If a robot axis overruns, one solid block under the moving carriage hits a rubber pad at either end of travel. Design that block. Heights count down from the floor of its pocket in the carriage.

The pocket is 14.1 long in the direction of travel, 15 wide and 2.5 deep, with 3.2 mm corner radii. On one of the carriages a groove opens the pocket from 2.5 mm to one side of its centre. An M5 x 12 cap screw comes through the pocket's floor and reaches 8.5 mm into the block. Guide blocks stand 15.3 apart in the direction of travel, with the dog between them.

The pad is 8 x 8, centred under the screw, from 13 to 21 down; at 21 is the bed, which must not be touched. Nor may the bed's side wall, 4.5 mm from the screw's axis on one side, or the running belt, 5 mm from it on the other, where the groove opens the pocket. The hardest blow is 1.8 kN along the travel, either way. The screw must not take it in shear. Three go into each robot, 900 a year.

A blow of 1.8 kN bends this block like a short post, so its long side lies along the travel. It is 14 long, a close fit in the 14.1 pocket, whose end walls take the blow instead of the screw. That also leaves 0.65 mm to each guide block.

Its width is 8, the same as the pad's, which still leaves 6.5 mm bearing on the wall of the carriage with the opened pocket. It clears the bed's side wall by 0.5 mm and the belt by 1 mm. Its square corners stand clear of the pocket's radii. At 20 mm high it covers 7 of the pad's 8 mm and clears the bed by 1 mm.

The blow's middle is 16.5 mm below the pocket's floor: 1,800 x 16.5 / (8 x 14² / 6) is about 115 MPa, half the yield of mild steel S235. Hardening isn't needed.

The block is milled from flat bar, with one M5 thread 10 deep in its top, then tumbled and blackened.

The model, in CadQuery:

```python
"""Stop dog. x runs along the travel and z up; the pocket's floor is at z = 15.5, and the screw's axis at y = -13.5."""

import math
import cadquery as cq

PITCH = {2.5: 0.45, 3: 0.5, 4: 0.7, 5: 0.8, 6: 1}  # ISO 261
CLAMP_S = (-4.5, 15.5)
DOG_HEAD_S = 19
BUFFER = 8
BUFFER_W = -13.5
DOG_L = 14

# M5 x 12 cap screw
M = 5
LENGTH = 12
grip = DOG_HEAD_S - CLAMP_S[1]
depth = math.ceil(LENGTH - grip + 1.5 * PITCH[M])
drilled = depth + 2 * PITCH[M]
r, core = M / 2, (M - PITCH[M]) / 2

tapped = (
    cq.Workplane("XZ", origin=(0, BUFFER_W, CLAMP_S[1]))
    .polyline([(0, 0), (r, 0), (r, -depth), (core, -depth), (core, -drilled), (0, -drilled - 0.6 * core)])
    .close()
    .revolve(360, (0, 0), (0, 1))
)

result = (
    cq.Workplane("XY", origin=(0, BUFFER_W, CLAMP_S[0]))
    .rect(DOG_L, BUFFER)
    .extrude(CLAMP_S[1] - CLAMP_S[0])
    .cut(tapped)
)
```
